- Closes the filler of a 16 L spray tank on a drone; opened at every refill by someone in wet gloves.
- Datum: the top of the neck's sealing bead, a ring from 90 to 92.4 mm in diameter. The neck's external thread, 108 x 3 mm, runs from 1 to 16 mm below it, and a 123 mm shoulder lies 20 mm below.
- A flat rubber gasket, 2 mm thick and 109.3 mm outside, seals on the bead. It must stay in the cap when this is off.
- A breather valve with an M12 thread, 6 mm long, goes in at the centre.
- The lid must not leak when the machine tilts or lands.
- Pesticides, sun, dust.
- 200 a year.

Wet gloves slip on a smooth lid, so the rim has eighteen flutes, 2 mm deep, with a 6 mm radius that a gloved finger can feel. The cap is 120 mm across, which leaves 4 mm of wall between flutes and thread.

I turn it from HDPE, which withstands the chemicals, and mill the flutes afterwards. A mould for a thread this large would have to unscrew, too dear for 200 caps.

Above the thread is a relief, 109 mm wide and 5 mm high. The gasket snaps in behind the thread and stays there when the cap is lifted off. Screwed down until the bead bites 0.3 mm into the gasket, the cap's seat lies 1.7 mm above the datum, and its rim is still 2 mm clear of the shoulder.

The roof is 5 mm thick, enough to hold the breather's thread.

The part in CadQuery (millimetres):

```python
"""Filler cap, upright. The datum, the top of the neck's sealing bead, is at z = FILLER_TOP, not at z = 0."""

import cadquery as cq

FILLER_D = 108
NECK_TOP = 550
FILLER_TOP = 572
GASKET_T = 2
VENT_D = 12
CAP_SEAT_Z = FILLER_TOP + 0.85 * GASKET_T
FILLER_RELIEF = (FILLER_D + 1, 5)
CAP_D = 120
CAP_FLUTES = 18
CAP_FLUTE_R = 6
CAP_FLUTE_DEPTH = 2
CAP_FLUTE_CENTRE = CAP_D / 2 + CAP_FLUTE_R - CAP_FLUTE_DEPTH
FILLER_CAP = [(VENT_D / 2, CAP_SEAT_Z), (FILLER_RELIEF[0] / 2, CAP_SEAT_Z), (FILLER_RELIEF[0] / 2, CAP_SEAT_Z - FILLER_RELIEF[1]), (FILLER_D / 2, CAP_SEAT_Z - FILLER_RELIEF[1]),
              (FILLER_D / 2, NECK_TOP + 4), (CAP_D / 2, NECK_TOP + 4), (CAP_D / 2, CAP_SEAT_Z + 5), (VENT_D / 2, CAP_SEAT_Z + 5)]


cap = (
    cq.Workplane("XZ")
    .polyline(FILLER_CAP)
    .close()
    .revolve(360, (0, 0, 0), (0, 1, 0))
    .faces("<Z")
    .edges(cq.selectors.RadiusNthSelector(-1))
    .chamfer(0.8)
    .faces(">Z")
    .edges(cq.selectors.RadiusNthSelector(-1))
    .chamfer(4)
)

flutes = (
    cq.Workplane("XY", origin=(0, 0, NECK_TOP))
    .polarArray(CAP_FLUTE_CENTRE, 0, 360, CAP_FLUTES)
    .circle(CAP_FLUTE_R)
    .extrude(CAP_D)
)

result = cap.cut(flutes)
```
